An artificial hand needs a cover for the back of its palm, over a circuit board. From the centre of the wrist's forearm end, z runs to the fingers, x to the little finger, and y is negative toward the back. The hand's outline is given: about 65 mm wide at z 25, 82 mm at z 86, its back at y -22. The metal chassis has its back at y -12, or -13.2 below z 36, and its palm side at y -9. It has two M1.6 threads at x -9.3, z 96 and x 10.5, z 94.8, and a window 6.8 × 3.3 mm centred on x -14, z 26.8. Parts on the board reach y -17.3. The cover carries an oval rubber button, 13.6 × 19 mm, at x 1, z 82, and four rubber knuckle inserts, 3.8 × 10.4 × 1.2 mm, two of them over the threads. A rubber cuff meets its edge at the wrist and a palm shell its sides; at its other end four fingers, 14 mm wide, bend on pivots at y -8, z 104.5 to 111. A buzzer at x -18.6, z 58 must be heard. It comes off for repairs and is dropped from 1 m. 200 a year.

At 200 a year a mould for this curved shell, with its hook and posts, would take long to pay back. I have it printed in PA12 powder and painted. PA12 is tough enough for knocks and lets a snap hook bend.

The wall is 1.8 mm and keeps clear of the board's parts. At the finger end two posts stand on the chassis, and M1.6 screws go down them. Their heads lie under two of the inserts, so none show. At the wrist end a hook 3.6 mm wide and 1.4 mm thick reaches through the chassis' window and catches with a 0.8 mm barb, which saves screws there. A 4 mm post on the hand's middle line rests on the chassis.

The inserts sit in recesses 0.8 mm deep, so they stand 0.4 mm proud and 1 mm of wall remains. A raised rim surrounds the button's opening, which has 0.2 mm of clearance all round. Three slots, 3.6 × 1 mm, let the buzzer's sound out.

CAD program (CadQuery, mm):

```python
"""Back shell."""

import math
import cadquery as cq

PALM = [(13.7, 23.5, -23.5, 23.5, 2, 0), (16.5, 24.6, -23, 23, 2, 0), (20, 28.3, -22, 22, 2.1, -1), (25, 32.7, -22, 22, 2.5, -2),
        (31, 36.2, -22, 22, 2.9, -3), (40, 38, -22, 20, 3.3, -3), (50, 39, -22, 14.5, 3.6, -4), (62, 40, -22, 11, 3.8, -4),
        (74, 40.7, -22, 10.5, 4, -4), (86, 41, -21.6, 10.5, 4.2, -4), (98, 40.6, -20.4, 10.5, 4.4, -4), (105, 40, -19, 10, 4.5, -4),
        (113, 38.5, -17, 9.5, 4.5, -4)]
WALL = 1.8
KNUCKLE_LINE = [(-44, 100), (-38.5, 105.2), (-35, 107), (-30, 107.7), (-26, 107.1), (-21.5, 106), (-16.5, 107.5), (-9.3, 110), (-2, 107.6),
                (2.5, 106.9), (11.3, 107.9), (15.7, 106.6), (23.3, 103.4), (31.5, 103.2), (36, 102.4), (39.3, 100.3), (44, 94)]
BACK_HEM = [(0, 25.2), (12, 25.6), (23, 26.4), (28, 28.5), (31.5, 31.7), (36, 37.5), (46, 52)]  # the back shell's lower edge, x and z
BACK_SEAM = [(-13.5, 10, 0), (-13.5, 62, 20), (-2.5, 79, 12), (-2.5, 120, 0)]  # its side edge, y and z
BUTTON_AT, BUTTON_SIZE, BUTTON_TOP, BUTTON_SEAT = (1, 82), (13.6, 19), -22.9, -19.2
INSERTS = [(-31, 96), (-9.3, 97), (10.5, 95.8), (31, 92.7)]
INSERT_SIZE = (3.8, 10.4)
INSERT_SUNK = 0.8
SOUND_AT, SOUND_PITCH, SOUND_SLOT = (-18.6, 58.2), 2.2, (3.6, 1)
BACK_SCREWS, BACK_SCREW_SEAT, BACK_POST = [(-9.3, 96), (10.5, 94.8)], -17.4, (0, 31.5)  # under two inserts, and a post that stands on the chassis
HOOK_X, HOOK_T, HOOK_BARB = (-15.8, -12.2), 1.4, 0.8  # the snap hook at the shell's lower end
PLATE_BACK = -12
PLATE_FACE = -9
BOSS_H = 1.2
HOOK_WINDOW = (-17.4, -10.6, 25.1, 28.4, 1.55)
BOARD_UNDER = PLATE_BACK - BOSS_H
FINGERS = {"index": (-29.8, 108.5, -5, 28, 53), "middle": (-9.3, 111, 0, 34, 53), "ring": (11.2, 109, 3.5, 28, 53), "little": (31.2, 104.5, 6, 25, 36.5)}
KNUCKLE_Y = -8
COVER_HALF = 7


def pins(points, d, start, end):
    """Round pins of diameter d at points (x, z), along y from start to end."""
    return cq.Workplane("XZ", origin=(0, start, 0)).pushPoints(points).circle(d / 2).extrude(start - end)


def section(z, x0, x1, y0, y1, n, mid):
    """The outline across Z at z: x0 to x1 wide at height mid, y0 to y1 high. n: 2 an ellipse, 3 full, 6 nearly square."""
    x, half, edges = (x0 + x1) / 2, (x1 - x0) / 2, []
    for high in (y1 - mid, y0 - mid):
        turns = [k * math.pi / 400 for k in range(401)]
        rise = [abs(math.sin(t)) ** (2 / n) if 0 < k < 400 else 0 for k, t in enumerate(turns)]
        fine = [cq.Vector(x + half * math.copysign(abs(math.cos(t)) ** (2 / n), math.cos(t)), mid + high * r, z) for t, r in zip(turns, rise)]
        run = [0]
        for a, b in zip(fine, fine[1:]):
            run.append(run[-1] + (b - a).Length)
        step, points, i = run[-1] / 12, [fine[0]], 0
        for k in range(1, 12):
            s = step * k
            while run[i + 1] <= s:
                i += 1
            points.append(fine[i] + (fine[i + 1] - fine[i]) * ((s - run[i]) / (run[i + 1] - run[i])))
        points.append(fine[-1])
        ways = [cq.Vector(0, math.copysign(step, way * high), 0) for way in (1, -1)]
        edges.append(cq.Edge.makeSpline(points, tangents=ways, parameters=list(range(13)), scale=False))
    return cq.Wire.assembleEdges(edges)


def even(rows, count):
    """Rows at even steps, on curves that pass through the given ones and never overshoot them."""
    steps = [math.hypot(b[0] - a[0], max(abs(v - u) for u, v in zip(a[1:5], b[1:5]))) for a, b in zip(rows, rows[1:])]
    rates = [[(v - u) / h for u, v in zip(a, b)] for a, b, h in zip(rows, rows[1:], steps)]
    slopes = [rates[0], *([2 * p * q / (p + q) if p * q > 0 else 0 for p, q in zip(a, b)] for a, b in zip(rates, rates[1:])), rates[-1]]
    out = []
    for i in range(count):
        s, k = i * sum(steps) / (count - 1), 0
        while k < len(steps) - 1 and s > steps[k]:
            s, k = s - steps[k], k + 1
        t, h = s / steps[k], steps[k]
        out.append([(1 + 2 * t) * (1 - t) ** 2 * a + t * (1 - t) ** 2 * h * p + t * t * (3 - 2 * t) * b + t * t * (t - 1) * h * q
                    for a, b, p, q in zip(rows[k], rows[k + 1], slopes[k], slopes[k + 1])])
    return out


def palm_skin(wall=0.0):
    """A smooth solid along z through the palm's rows. With wall: the room inside."""
    rows = [(z, -half, half, back, front, n, mid) for z, half, back, front, n, mid in PALM]
    if wall:
        near = [(rows[max(k - 1, 0)], rows[min(k + 1, len(rows) - 1)]) for k in range(len(rows))]
        rows = [(r[0], *(r[i] + wall * math.hypot(1, (b[i] - a[i]) / (b[0] - a[0])) * (1 if i % 2 else -1) for i in range(1, 5)), *r[5:])
                for r, (a, b) in zip(rows, near)]
    return cq.Solid.makeLoft([section(*r) for r in even(rows, 30)])


def palm_limits(wall=0.0):
    """All under the knuckle line, on the back of the hand."""
    return (
        cq.Workplane("XZ", origin=(0, -40, 0))
        .spline([(x, z - wall) for x, z in KNUCKLE_LINE])
        .lineTo(44, 0)
        .lineTo(-44, 0)
        .close()
        .extrude(-40)
    )


def back_side():
    """All that belongs to the back shell."""
    hem = [(-x, z) for x, z in BACK_HEM[:0:-1]] + BACK_HEM
    above = (
        cq.Workplane("XZ", origin=(0, -35, 0))
        .spline(hem)
        .lineTo(hem[-1][0], 125)
        .lineTo(hem[0][0], 125)
        .close()
        .extrude(-40)
    )
    side = (
        cq.Workplane("YZ")
        .polyline([(-40, BACK_SEAM[0][1]), *((y, z) for y, z, _ in BACK_SEAM), (-40, BACK_SEAM[-1][1])])
        .close()
        .extrude(50, both=True)
    )
    for y, z, r in BACK_SEAM:
        if r:
            side = side.edges(cq.selectors.NearestToPointSelector((0, y, z))).fillet(r)
    return above.intersect(side)


def finger_openings():
    opening = (
        cq.Workplane("YZ")
        .moveTo(-7.9, 20)
        .lineTo(-7.9, -8.1 + 7.7)
        .tangentArcPoint((-7.9 + 7.7, -8.1), relative=False)
        .lineTo(30, -8.1)
        .lineTo(30, 20)
        .close()
        .extrude(COVER_HALF + 0.35, both=True)
        .faces("|X")
        .edges()
        .filter(lambda e: e.Center().y < 29 and e.Center().z < 19)
        .fillet(1.6)
    )
    return [opening.val().moved(cq.Location((x, KNUCKLE_Y, z), (0, 1, 0), splay)) for x, z, splay, *_ in FINGERS.values()]


def on_back(skin, x, z):
    """The plane that touches the back of the hand at x and z, with its y toward the fingers."""
    inside = cq.Edge.makeLine(cq.Vector(x, -40, z), cq.Vector(x, 0, z)).intersect(skin)
    point = min((v.Center() for v in inside.Vertices()), key=lambda p: p.y)
    out = cq.Workplane(obj=skin).faces("<Y").val().normalAt(point)
    out = out if out.y < 0 else -out
    return cq.Plane(origin=point, xDir=cq.Vector(0, 0, 1).cross(out), normal=out)


def oval(grow, start, end_grow, end):
    """The button's outline, grown by grow at y = start and by end_grow at y = end."""
    w, h = BUTTON_SIZE
    return (
        cq.Workplane("XZ", origin=(BUTTON_AT[0], start, BUTTON_AT[1]))
        .ellipse(w / 2 + grow, h / 2 + grow)
        .workplane(offset=start - end)
        .ellipse(w / 2 + end_grow, h / 2 + end_grow)
        .loft(ruled=True)
    )


def hook():
    """It reaches through its window, and catches on the chassis' face."""
    top, catch = HOOK_WINDOW[3], PLATE_FACE + 0.1
    return (
        cq.Workplane("YZ", origin=(HOOK_X[0], 0, 0))
        .polyline([(-20.6, top - HOOK_T), (catch + 2.6, top - HOOK_T), (catch + 2.6, top - 0.4), (catch + 0.4, top + HOOK_BARB),
                   (catch, top + HOOK_BARB), (catch, top), (-20.6, top)])
        .close()
        .extrude(HOOK_X[1] - HOOK_X[0])
    )


skin = palm_skin()
room = cq.Workplane(obj=palm_skin(WALL)).intersect(palm_limits(WALL))

shell = (
    cq.Workplane(obj=skin)
    .intersect(palm_limits())
    .intersect(back_side())
    .cut(room)
    .union(oval(5.6, -20.3, 1, BUTTON_TOP + 0.4))  # the raised rim round the button
    .union(oval(2.6, BUTTON_SEAT, 2.6, -20.8))
    .union(pins(BACK_SCREWS, 4.8, -19.6, PLATE_BACK))
    .union(pins([BACK_POST], 4, -21, BOARD_UNDER))
    .union(hook())
    .cut(oval(0.2, -18, 0.2, -25))
)

for at in INSERTS:
    pocket = (
        cq.Workplane(on_back(skin, *at))
        .workplane(offset=-INSERT_SUNK)
        .slot2D(INSERT_SIZE[1] + 0.2, INSERT_SIZE[0] + 0.2, 90)
        .extrude(INSERT_SUNK + 2)
    )
    shell = shell.cut(pocket)

shell = shell.cut(pins(BACK_SCREWS, 1.9, -25, PLATE_BACK)).cut(pins(BACK_SCREWS, 3.4, -25, BACK_SCREW_SEAT))

sound = (
    cq.Workplane("XZ", origin=(SOUND_AT[0], -17, SOUND_AT[1]))
    .rarray(1, SOUND_PITCH, 1, 3)
    .slot2D(*SOUND_SLOT)
    .extrude(8)
)
shell = shell.cut(sound)

for opening in finger_openings():
    shell = shell.cut(cq.Workplane(obj=opening))

result = shell
```
